At the back of a rotary joint, one part must close the housing, hold the pressure seal and take the water supply at 2,500 bar.

Datum: the face of a bronze ring inside the housing, which this part presses on; distances run backward. The housing's bore is 47 mm up to 8 mm, then relieved, with an M52 x 1.5 thread from 11.5 to 28 mm, where the housing ends. The pressure seal is 12 mm in diameter and 10 mm long, starts at the datum and must run true to the housing's bore. A turning 6 mm stem passes through it and ends at 12 mm. The supply elbow has a 59° cone and an M26 x 1.5 gland thread reaching 14 mm in.

Water pushes the part out with 28 kN. A plate runs 45 mm from the axis, and a motor, square to the plate, 42.8 mm from the axis. The seal is a wear part, so this comes off often. Forty a year.

I turn it from 420 stainless, harden it to 35 HRC and grind the pilot, the seal's pocket in the same clamping, and the water's cone seat afterwards.

A thread does not centre well enough for a gap seal. A 46.98 mm spigot ahead of the M52 thread does that, in the same 47 mm bore. The seal sits in a 12 mm pocket, 10 mm deep, in the spigot's face. With 47 mm of steel round it, 2,500 bar gives about 285 MPa at the pocket's wall. The thread is 13 mm long and carries 28 kN at about 30 MPa of shear.

Behind it are a 7 mm bore, a 60° seat and 16 mm of M26 x 1.5 thread for the elbow. The cone seals metal on metal, and a 2 mm weep hole shows if it leaks, before pressure can build behind the gland thread. A 55 mm hexagon outside the housing lets a socket open it for seal changes, once the elbow is off. The socket is about 78 mm across and clears the motor by about 4 mm; an open-ended spanner's head, about 115 mm wide, would strike the plate and the motor.

The part in OpenSCAD (millimetres):

```openscad
// Inlet nut. Its axis is z; the datum, the bronze ring's face, lies at z = -109, and backward is -z.

$fn = 96;

eps = 0.01;
FINE = 1.5;  // pitch of the fine threads
BODY_L = 137;
NUT_THREAD = 52;
SEAT_ANGLE = 60;
WEEP_D = 2;
SPIGOT_L = 8;
BACKUP_AT = -109;
SEAL_D = 12;
SEAL_L = 10;
// M26 x 1.5 gland for 9/16 inch high-pressure tube
INLET_AT = -162;
INLET_THREAD = 26;
INLET_SEAT = 12;
INLET_BORE = 7;
NUT_AF = 55;

// The corners (diameter, z) of a turned profile; a third number is a 45 degree chamfer between that diameter and its face.
function chamfered(profile) = [
    for (k = [0 : len(profile) - 1])
        let (p = profile[k], n = len(profile))
        each len(p) == 2 ? [p] : [
            for (other = [k - 1, k + 1])
                let (q = profile[(other + n) % n])
                q[1] == p[1]
                    ? [p[0] + sign(q[0] - p[0]) * 2 * p[2], p[1]]
                    : [p[0], p[1] + sign(q[1] - p[1]) * p[2]]
        ]
];

// A piece that is turned about z.
module turned(profile) {
    rotate_extrude()
        polygon([for (p = chamfered(profile)) [p[0] / 2, p[1]]]);
}

module hexagon(af) {
    circle(d = af / cos(30), $fn = 6);
}

// The length of a cone between two diameters.
function cone(wide, narrow, angle = SEAT_ANGLE) = (wide - narrow) / 2 / tan(angle / 2);

module weep_hole(outside, z) {
    translate([0, -outside / 2 - eps, z])
        rotate([-90, 0, 0])
            cylinder(d = WEEP_D, h = outside / 2 + eps);
}

BEARING_D = 47;
SPIGOT_D = BEARING_D - 0.02;
NUT_START = BACKUP_AT - SPIGOT_L - 5;
NUT_END = 2 - BODY_L;
SEAL_AT = BACKUP_AT - SEAL_L;
CONE_SEAT = INLET_AT + 20;
NUT_HEXAGON = [INLET_AT + 3, -BODY_L - 2];
INLET_NUT = [
    [INLET_THREAD, INLET_AT],
    [42, INLET_AT, 1],
    [42, NUT_HEXAGON[0]],
    [64, NUT_HEXAGON[0], 5],
    [64, NUT_HEXAGON[1], 5],
    [NUT_THREAD - 2.3, NUT_HEXAGON[1]],
    [NUT_THREAD - 2.3, NUT_END],
    [NUT_THREAD, NUT_END],
    [NUT_THREAD, NUT_START, 1.2],
    [SPIGOT_D, NUT_START],
    [SPIGOT_D, BACKUP_AT, 0.6],
    [SEAL_D, BACKUP_AT, 0.8],
    [SEAL_D, SEAL_AT],
    [INLET_BORE, SEAL_AT],
    [INLET_BORE, CONE_SEAT + cone(INLET_SEAT, INLET_BORE)],
    [INLET_SEAT, CONE_SEAT],
    [INLET_THREAD - FINE, CONE_SEAT],
    [INLET_THREAD - FINE, INLET_AT + 16],
    [INLET_THREAD, INLET_AT + 16]
];

difference() {
    intersection() {
        turned(INLET_NUT);
        translate([0, 0, INLET_AT - 1])
            linear_extrude(height = 1 - INLET_AT)
                hexagon(NUT_AF);
    }
    weep_hole(NUT_AF, CONE_SEAT - 2);
}
```
